The left drive wheel of a small floor robot hangs on a swinging gear case. This part closes the case's outer side and carries one end of its pivot. Datum: the pivot axis and the case's open rim; "out" is away from the case.

- Rim: a band round two circles, radius 14.8 mm at the pivot and 18.3 mm at the axle, 49.5 mm behind; wall 1.8 mm.
- Screws of 2.2 mm: 3 mm behind the pivot and 17.6 below it; 63 behind, 16 above and below.
- Two 2 mm gear pins, 13.75 and 30.25 mm behind the pivot, end 4.8 mm out. Their gears reach 2.9 mm out.
- The axle's 4 mm journal runs from 3 mm inside the rim to 5 mm out, and loads this part with up to 20 N.
- The motor's 6.7 mm pinion, on the pivot axis, ends 3.5 mm inside the rim and must not creep off.
- Pivot bearing: an 8.2 mm hole in a wall from 6.5 to about 8.7 mm out; load 11 N, swing 30°.
- Grease inside, dust outside; 500,000 a year.

This cover is a bearing plate as much as a lid: it holds two pins, an axle and the pivot in line. I mould it in glass-filled PBT, which is stiff, creeps little and isn't harmed by grease.

The shell follows the rim, 5.5 mm high with a 2 mm plate. The pins sit 1.7 mm deep in seats of 1.98 mm, on low bosses that stop 0.2 mm short of the gears. A longer boss with a 4.2 mm bore reaches in along the axle's journal. Another, 7.2 mm across, ends 0.5 mm from the pinion and keeps it on its shaft.

Outside, a collar stops 0.3 mm from the bearing wall, and an 8 mm trunnion 3 mm long passes into the hole. Its 11 N is under 1 MPa on the bearing. I core the trunnion from inside, so that the thick root doesn't sink.

Three ears, 2 mm thick, take the screws.

The axle's bore is blind: right through the plate, it would leave a 0.1 mm gap round the journal that lets dust in and grease out. It ends 4.7 mm out, under 0.8 mm of plate. A journal that ends 5 mm out would strike the bore's floor by 0.3 mm, so I ask the axle's designer to shorten it by 0.8 mm, to end 4.2 mm out; the two changes must go in together. The journal then has 0.5 mm of room at its end, and still bears on 6 mm of the bore, where 20 N is under 1 MPa.

The part in CadQuery (millimetres):

```python
"""Left arm cover. The pivot's axis is Z, with z outward and the open rim at z = 12; x points forward, y down."""

from math import acos, atan2, cos, degrees, radians, sin
import cadquery as cq

WALL = 2
DRAFT = 0.6
WHEEL_MODULES = (0.5, 0.6, 0.7)
WHEEL_PINION = 11
WHEEL_GEAR = 44
WHEEL_STEPS = [m * (WHEEL_PINION + WHEEL_GEAR) / 2 for m in WHEEL_MODULES]
ARM_LENGTH = sum(WHEEL_STEPS)
ARM_PINS = (-WHEEL_STEPS[0], -WHEEL_STEPS[0] - WHEEL_STEPS[1])
ARM_X = 117.5
ARM_W = 17.5
ARM_SPLIT = 12
ARM_NOSE_R = 14.8
ARM_TAIL_R = 18.3
ARM_WALL = 1.8
ARM_EARS = [(-3, -17.6), (-63, 16), (-63, -16)]
TRUNNION_D = 8
WELL_X = (97.5, 136)
PIN_SEAT = 1.97


def polar(r, angle, centre=(0, 0)):
    return centre[0] + r * cos(radians(angle)), centre[1] + r * sin(radians(angle))


def turned(*profile):
    """A profile of (r, z), revolved about Z."""
    return cq.Workplane("XZ").polyline(profile).close().revolve(360, (0, 0), (0, 1))


def bores(d, points, mouth, floor, lead=0.3):
    """Straight holes with a lead-in at the mouth."""
    hole = turned((0, mouth), (d / 2 + lead, mouth), (d / 2, mouth + lead), (d / 2, floor), (0, floor)).val()
    return cq.Workplane("XY").pushPoints(points).eachpoint(lambda loc: hole.moved(loc))


def arm_plan(inset=0):
    """The figure that a band makes round the nose and the tail, drawn at the rim."""
    nose, tail, axle = ARM_NOSE_R - inset, ARM_TAIL_R - inset, (-ARM_LENGTH, 0)
    angle = degrees(acos((tail - nose) / ARM_LENGTH))
    return (
        cq.Workplane("XY", origin=(0, 0, ARM_SPLIT))
        .moveTo(*polar(nose, -angle))
        .threePointArc((nose, 0), polar(nose, angle))
        .lineTo(*polar(tail, angle, axle))
        .threePointArc((-ARM_LENGTH - tail, 0), polar(tail, -angle, axle))
        .close()
    )


def boss(d, points, z0, z1):
    """Round bosses that hang from level z0 down to z1."""
    return (
        cq.Workplane("XY", origin=(0, 0, z0))
        .workplane(invert=True)
        .pushPoints(points)
        .circle(d / 2)
        .extrude(z0 - z1, taper=DRAFT)
    )


def make_right_arm_cover():
    axle, pins, inside = (-ARM_LENGTH, 0), [(x, 0) for x in ARM_PINS], ARM_W - WALL
    cover = arm_plan().extrude(ARM_W - ARM_SPLIT, taper=DRAFT).faces(">Z").edges().chamfer(0.8)

    # Each ear reaches back into the case's wall.
    for ear, centre in zip(ARM_EARS, [(-3, 0), axle, axle]):
        way = degrees(atan2(centre[1] - ear[1], centre[0] - ear[0]))
        cover = cover.union(
            cq.Workplane("XY", origin=(0, 0, ARM_SPLIT))
            .center(*polar(1.3, way, ear))
            .slot2D(7.4, 4.8, way)
            .extrude(WALL, taper=DRAFT)
        )

    cover = cover.cut(arm_plan(ARM_WALL).extrude(inside - ARM_SPLIT, taper=DRAFT))
    cover = cover.union(boss(5, pins, inside, 15.1))
    cover = cover.union(boss(8, [axle], inside, 9.3))
    cover = cover.union(boss(7.2, [(0, 0)], inside, 9))  # keeps the pinion on its shaft

    collar = WELL_X[1] - 0.3 - ARM_X
    cover = cover.union(
        turned(
            (0, ARM_W),
            (5.5, ARM_W),
            (5.5, collar),
            (TRUNNION_D / 2, collar),
            (TRUNNION_D / 2, collar + 2.6),
            (TRUNNION_D / 2 - 0.4, collar + 3),
            (0, collar + 3),
        )
    )
    cover = cover.cut(
        cq.Workplane("XY", origin=(0, 0, 9)).circle(4.2 / 2).extrude(collar + 1.4 - 9, taper=DRAFT)
    )

    # the axle's bore is blind, to keep grease in and dust out; its journal must be shortened to end at z = 16.2
    return (
        cover.cut(bores(PIN_SEAT + 0.01, pins, 15.1, ARM_W - 0.6))
        .cut(bores(4.2, [axle], 9.3, ARM_W - 0.8))
        .cut(bores(2.4, ARM_EARS, ARM_SPLIT, ARM_SPLIT + WALL))
    )


def make_left_arm_cover():
    return make_right_arm_cover().mirror("XZ")


result = make_left_arm_cover()
```
